A battery vehicle for a press shop has an opening in its 8 mm steel deck, 624 × 750 mm, through which the battery is lowered. We need the seat that holds the opening's cover flush with the deck and keeps dripping oil and water out; 20 a year. Measured from the opening's centre, the cover is 622 × 748 × 8 mm and is held by M6 countersunk screws at x = ±300, y = ±95 and ±285, and at x = 0 and ±190, y = ±363. The battery with its feet measures 540 × 660 mm and must pass. A bought foam strip, 10 wide and 5 high, is available for sealing. Under the deck there is room for 680 × 804 mm between frame members. The cover weighs 29 kg and fitters step on it; heavy loads span the frame outside it.

The seat has to lap both the deck and the cover and still let the battery through, so it is a flat frame welded under the deck. It measures 660 × 786 mm outside, which gives 18 mm of lap under the deck for the weld. The 560 × 686 mm opening leaves the battery 10 mm at each side and 13 at each end, and gives the cover 31 mm of lap all round.

I cut it by laser in one piece from 8 mm S355, so no joint crosses the sealing face. The M6 holes are drilled and tapped through the full 8 mm.

A groove 12 wide and 3.5 deep is milled between the screws and the opening. The 5 mm foam is squeezed to 3.5, by 30 per cent, and the cover then bears on steel, so a footstep cannot crush the seal. The groove stops 3 mm short of the screw holes. These lie outside the foam and go right through, so oil that runs in round the cover could follow the threads down to the battery. The 14 screws are therefore set with medium-strength threadlocker, which seals them, and it is renewed each time the cover has been off. The lap under the deck lies outside the foam too, so the weld runs along the seat's outer edge all round, without a break. It is laid before the frame members are fitted, as they leave only 10 mm beside the seat and 9 at its ends, too little for a welding torch.

CAD program (build123d, mm):

```python
"""Hatch ledge."""

from build123d import *

PANEL_R = 8
PANEL_EDGE = 12
HATCH = (624, 750)
LEDGE_T, LEDGE_OUT, LEDGE_IN, LEDGE_R = 8, 18, 32, 10
HATCH_SCREW_PITCH = 190
HATCH_GROOVE = (12, 3.5, 8)
LEDGE_OPENING = (HATCH[0] - 2 * LEDGE_IN, HATCH[1] - 2 * LEDGE_IN)
BOTH = (1, -1)


def hatch_screws(y=0):
    across, along = (size / 2 - PANEL_EDGE for size in HATCH)
    return ([(i * across, y + (k - 1.5) * HATCH_SCREW_PITCH) for i in BOTH for k in range(4)]
            + [(k * HATCH_SCREW_PITCH, y + j * along) for j in BOTH for k in (-1, 0, 1)])


def hatch_band(width):
    """A band along the middle of the hatch's seal."""
    with BuildSketch() as sketch:
        for out, mode in ((HATCH_GROOVE[2] + width / 2, Mode.ADD), (HATCH_GROOVE[2] - width / 2, Mode.SUBTRACT)):
            RectangleRounded(LEDGE_OPENING[0] + 2 * out, LEDGE_OPENING[1] + 2 * out, LEDGE_R + out, mode=mode)
    return sketch.sketch


def round_holes(points, diameter):
    """Holes in the sketch that is being drawn."""
    with Locations(*points):
        Circle(diameter / 2, mode=Mode.SUBTRACT)


def window(centre, size, radius=PANEL_R):
    """A window with round corners in the sketch that is being drawn."""
    with Locations(centre):
        RectangleRounded(*size, radius, mode=Mode.SUBTRACT)


grooved = True

with BuildPart() as part:
    with BuildSketch():
        RectangleRounded(HATCH[0] + 2 * LEDGE_OUT, HATCH[1] + 2 * LEDGE_OUT, 30)
        window((0, 0), LEDGE_OPENING, LEDGE_R)
        round_holes(hatch_screws(), 6)
    extrude(amount=LEDGE_T)
    if grooved:
        with BuildSketch(Plane.XY.offset(LEDGE_T)):
            add(hatch_band(HATCH_GROOVE[0]))
        extrude(amount=-HATCH_GROOVE[1], mode=Mode.SUBTRACT)

result = part.part
```
